Two joints of each robot arm, 2,000 a year in all, need a piece that couples the gear to the next link, with 107 N m of torque and as much tipping at peak. Taking the joint housing's end face as 0 and the next link on the minus side, the gear's 70 mm output ring ends at +4 mm, with sixteen M3 threads behind it on a 62 mm circle; a lip seal runs on 82 mm between +0.5 and +4.5 mm, and a 17 mm hollow shaft and a 37 × 4 mm grease seal press in from the gear's side. The link's socket opens at −0.5 mm with an 88 mm bore, narrows from 7 mm in by a 20° ramp to 86.4 mm and is 13 mm deep, with sixteen radial M3 screws 4 mm in, the first at 11.25°, and a slot for a 3 mm pin at 0°; cables leave through the centre past a 20 mm plastic liner, and splashes must stay out.

All its seats are round and share one axis, so it is turned from 6061-T6, drilled and anodised.

A 7 mm web takes the torque from the gear, at 107 / (0.031 × 16) = 216 N a screw. The dish in front is 69 mm wide, just enough for 5.5 mm heads on the 62 mm circle. The hub behind is the lip seal's track, and reaches 2 mm over the gear's ring to centre it.

The spigot is 13 mm long and stops on the socket's floor. Its radial M3 holes are 7 mm deep and leave 2.5 mm to the dish, so they stay closed. Nearer the tip, past those holes, a groove holds a 1.5 mm O-ring, which slides in along the ramp.

In the centre, a nave seats the liner in front and the shaft behind. A land between them stops the shaft and lies 0.3 mm back from the 15 mm cable bore, so its edge stays off the cables.

CAD program (build123d, mm):

```python
"""Large output flange. Screwed to the gear's output."""

import math
from build123d import *

sin, cos, tan = (lambda a, f=f: f(math.radians(a)) for f in (math.sin, math.cos, math.tan))
DOWN = (Align.CENTER, Align.CENTER, Align.MAX)


class Sizes:
    """A set of named sizes."""

    def __init__(self, **sizes):
        vars(self).update(sizes)


SEAM_PLAY = 0.08
PRESS = 0.02
LEAD_IN = 0.5
M3 = 3
M3_CLEAR = 3.4
GAP = 0.5  # between two links that turn
BAND_THICK = 1
SOCKET_DEPTH = 13
SCREW_ROW, SEAM_THREAD = 4, 7  # from the socket's mouth, and depth of the blind tapped holes
SCREW_LAND, SEAL_STEP, RAMP = 7, 0.8, 20  # the O-ring passes clear of the holes, and a ramp leads it into a narrower bore
RAMP_END = SCREW_LAND + SEAL_STEP / tan(RAMP)
CORD_ROW = 10.6
GROOVE_WIDTH = 2
GROOVE_DEPTH = 1.2
PIN_D = 3
PIN_LENGTH = 8
PIN_PROUD = 3.5
NAVE_FRONT, SHAFT_FRONT, WEB_FRONT, GEAR_FRONT, HUB_END = -10, -6, -3, 4, 6  # output flange: its nave, the stop for the shaft, its web, and the end of its hub
LINER_SEAT = 3
SEAL_WIDTH = 4
CAM_LAND = 8
BEARING_LIP = 1
PLATE_FLANGE, CASE_FLANGE, CASE_WALL = 3, 3.5, 3
CLOCK_EDGE = 1.5 * PIN_D  # from the centre of the pin in the motor case's flange to the case's rim
WINDING_ROOM = 1
WASHER_HIGH = 1.5
BRAKE_SPIGOT = 1.5
MOTOR_LEAD_ANGLE, LEAD_WINDOW = 90, 6
LEAD_ROOM = 4.2
BRAKE_SCREW = 30
BRAKE_THREAD = 6
CARRIER_TOP = 13
MOTOR_READER = Sizes(angle=240, z=4.5)
BOARD_LIFT, BOARD_THICK = 10, 1.6
B6801, B6803, B6804, B6805 = (Sizes(number=number, bore=bore, d=d, width=width, ring_d=ring_d) for number, bore, d, width, ring_d in
                              ((6801, 12, 21, 5, 14.9), (6803, 17, 26, 5, 19.9), (6804, 20, 32, 7, 23.8), (6805, 25, 37, 7, 28.8)))


def joint_size(**sizes):
    """The sizes of one joint, with the stations along its axis; z = 0 is the housing's output face."""
    j = Sizes(**sizes)
    j.lip, j.seal_bore = j.d - 2 * BAND_THICK, j.socket - 2 * SEAL_STEP
    j.spline_d, j.spline_bore, j.brim_bore, j.bolt_circle = j.gear_d - 20, j.pitch_d + 0.1, j.gear_d - 14, j.gear_d - 6
    j.hub_d, j.mouth_d, j.dish_d, j.rim_d = j.gear_d - 8, j.gear_d + 2, j.spline_circle + 7, j.gear_d - 0.3
    j.shaft_d, j.tube_seat, j.liner_d, j.nave_d = j.bearing.bore, j.tail.bore, j.tube_bore + 5, j.tube_bore + 10
    j.case_d, j.case_pilot, j.cam_hub, j.collar_d = j.stator_d + 2 * CASE_WALL, j.stator_d + 3, j.shaft_d + 5, j.shaft_d + 2.5
    j.hub_bore, j.hub_flats, j.ledge_bore, j.register_d = j.shaft_d - 1, j.shaft_d - 1.8, j.case_d + 1, j.brake_d - 4
    j.z_race = GEAR_FRONT + j.spline_width
    j.z_brim = j.z_race + j.race_width
    j.z_plate = j.z_brim + j.brim
    j.z_case = j.z_plate + PLATE_FLANGE
    j.z_ledge = j.z_case + CASE_FLANGE
    j.z_ledge_back = j.z_ledge + j.ledge
    j.z_collar = j.z_case - WINDING_ROOM
    j.z_front_bearing = j.z_collar - j.bearing.width
    j.z_cam_land = j.z_front_bearing - CAM_LAND
    j.z_seal = j.z_front_bearing - BEARING_LIP
    j.z_stack = j.z_case + j.winding
    j.z_rear_bearing = j.z_stack + j.stack + j.winding + WINDING_ROOM
    j.z_brake = j.z_rear_bearing + j.bearing.width + WASHER_HIGH + BRAKE_SPIGOT
    j.z_carrier = j.z_brake + j.brake_length
    j.z_board = j.z_carrier + CARRIER_TOP + BOARD_LIFT
    j.z_posts = j.z_board + BOARD_THICK
    j.z_leads = j.z_rear_bearing - LEAD_WINDOW / 2 - 0.5
    j.screw_seat = BRAKE_SCREW - BRAKE_THREAD - j.brake_length
    j.clock_r = j.rim_d / 2 - CLOCK_EDGE
    j.keyway_r = j.clock_r + PIN_D / 2 + 0.5
    j.reader_r, j.slot_r = (j.ring_d + j.brake_d) / 4 + 1, j.ring_d / 2 - 3
    j.notch_angles = [MOTOR_LEAD_ANGLE, j.lead_angle] if j.ledge_bore < j.brake_d + 2 * LEAD_ROOM else [MOTOR_LEAD_ANGLE]  # each between two of the gear's screws
    return j


ARM_BOARD = Sizes(name="Arm", d=70, clear=26, pillar_r=24, socket_r=29, pitch=5, motor_pitch=3.5)
LARGE = joint_size(name="Large", d=100, rim=139, flat=(51, 46), corner=(52.5, 49.5), seam=104, panel=(30.5, 34),
                   socket=88, seam_screws=16, gear=20, gear_d=90, gear_screws=12, gear_screw=35, ledge=9, pitch_d=50.8, spline_width=7.5, spline_circle=62, spline_screws=16,
                   race_bore=54, race_width=18.5, brim=3, stator_d=70, stack=14, winding=5, stator_bore=51, rotor_bore=40, bearing=B6805, shaft_bore=19, seal_d=37,
                   tube_d=18, tube_bore=15, tube_press=0.05, cam_press=0.045, washer_thick=0.5, tail=B6803, brake_d=66, brake_length=16, brake_r=26.5, ring_d=40, lead_angle=MOTOR_READER.angle, board=ARM_BOARD,
                   rated=64, peak=107, motor_torque=1, motor_amps=8.4, brake_torque=1.2)


def half_section(*corners):
    """The half section of a round piece, to revolve about Z. Corners are (diameter, z) or (diameter, z, chamfer)."""
    spots, points = [Vector(c[0] / 2, 0, c[1]) for c in corners], []
    for k, (corner, spot) in enumerate(zip(corners, spots)):
        neighbours = (spots[k - 1], spots[(k + 1) % len(spots)])
        points += [spot + (other - spot).normalized() * corner[2] for other in neighbours] if len(corner) > 2 else [spot]
    return Face(Wire.make_polygon(points))


def polar(r, angle, z=0):
    return Vector(r * cos(angle), r * sin(angle), z)


def spaced(count):
    """Angles of a screw circle; 0, where the clocking pin sits, lies between two of them."""
    return [360 * (k + 0.5) / count for k in range(count)]


def around(r, angles, z=0):
    return [Pos(polar(r, a, z)) for a in angles]


def radial(r, angles, z):
    """Places on a round face, each with its z pointing outward."""
    return [Location(Plane(polar(r, a, z), x_dir=(0, 0, 1), z_dir=polar(1, a))) for a in angles]


def sealing_land(bore, mouth, way, length, row):
    """Corners of a spigot's tip, with the O-ring's groove; lengths count from its root at z = mouth."""
    d, root, near, far = bore - SEAM_PLAY, bore - 2 * GROOVE_DEPTH, row - GROOVE_WIDTH / 2, row + GROOVE_WIDTH / 2
    return [(d, mouth + way * near), (root, mouth + way * near), (root, mouth + way * far), (d, mouth + way * far), (d, mouth + way * length, LEAD_IN)]


def spigot(seam, mouth, way, length):
    """Corners of a seam's spigot from its root to its tip; its cone stays short of the socket's ramp."""
    d, short = seam.socket - SEAM_PLAY, 0.3
    return [(d, mouth), (d, mouth + way * (SCREW_LAND - short)), (seam.seal_bore - SEAM_PLAY, mouth + way * (RAMP_END - short)), *sealing_land(seam.seal_bore, mouth, way, length, CORD_ROW)]


def flange_hub(j, front):
    """Corners of an output flange from its front face through the dish, the seats of liner, shaft and grease seal and the gear's pilot to the output seal's track."""
    liner, seal, land = NAVE_FRONT + LINER_SEAT, GEAR_FRONT - SEAL_WIDTH, j.tube_bore + 0.6  # the land lies back from the cables
    return [(j.dish_d, front, LEAD_IN), (j.dish_d, WEB_FRONT), (j.nave_d, WEB_FRONT), (j.nave_d, NAVE_FRONT), (j.liner_d, NAVE_FRONT, 0.3), (j.liner_d, liner), (land, liner),
            (land, SHAFT_FRONT), (j.tube_seat, SHAFT_FRONT), (j.tube_seat, seal, 0.3), (j.seal_d, seal), (j.seal_d, GEAR_FRONT, LEAD_IN), (j.spline_d, GEAR_FRONT),
            (j.spline_d, HUB_END, LEAD_IN), (j.hub_d, HUB_END, 0.8), (j.hub_d, -GAP)]


j = LARGE

with BuildPart() as flange:
    revolve(half_section(*flange_hub(j, -GAP - SOCKET_DEPTH), *spigot(j, -GAP, -1, SOCKET_DEPTH)), axis=Axis.Z)
    with Locations(around(j.spline_circle / 2, spaced(j.spline_screws))):
        Cylinder(M3_CLEAR / 2, 2 * GEAR_FRONT, mode=Mode.SUBTRACT)
    with Locations(radial(j.socket / 2, spaced(j.seam_screws), -GAP - SCREW_ROW)):
        Cylinder(M3 / 2, SEAM_THREAD, align=DOWN, mode=Mode.SUBTRACT)
    with Locations(radial(j.socket / 2, [0], -GAP - SCREW_ROW)):
        Cylinder((PIN_D - PRESS) / 2, PIN_LENGTH - PIN_PROUD, align=DOWN, mode=Mode.SUBTRACT)

result = flange.part
```
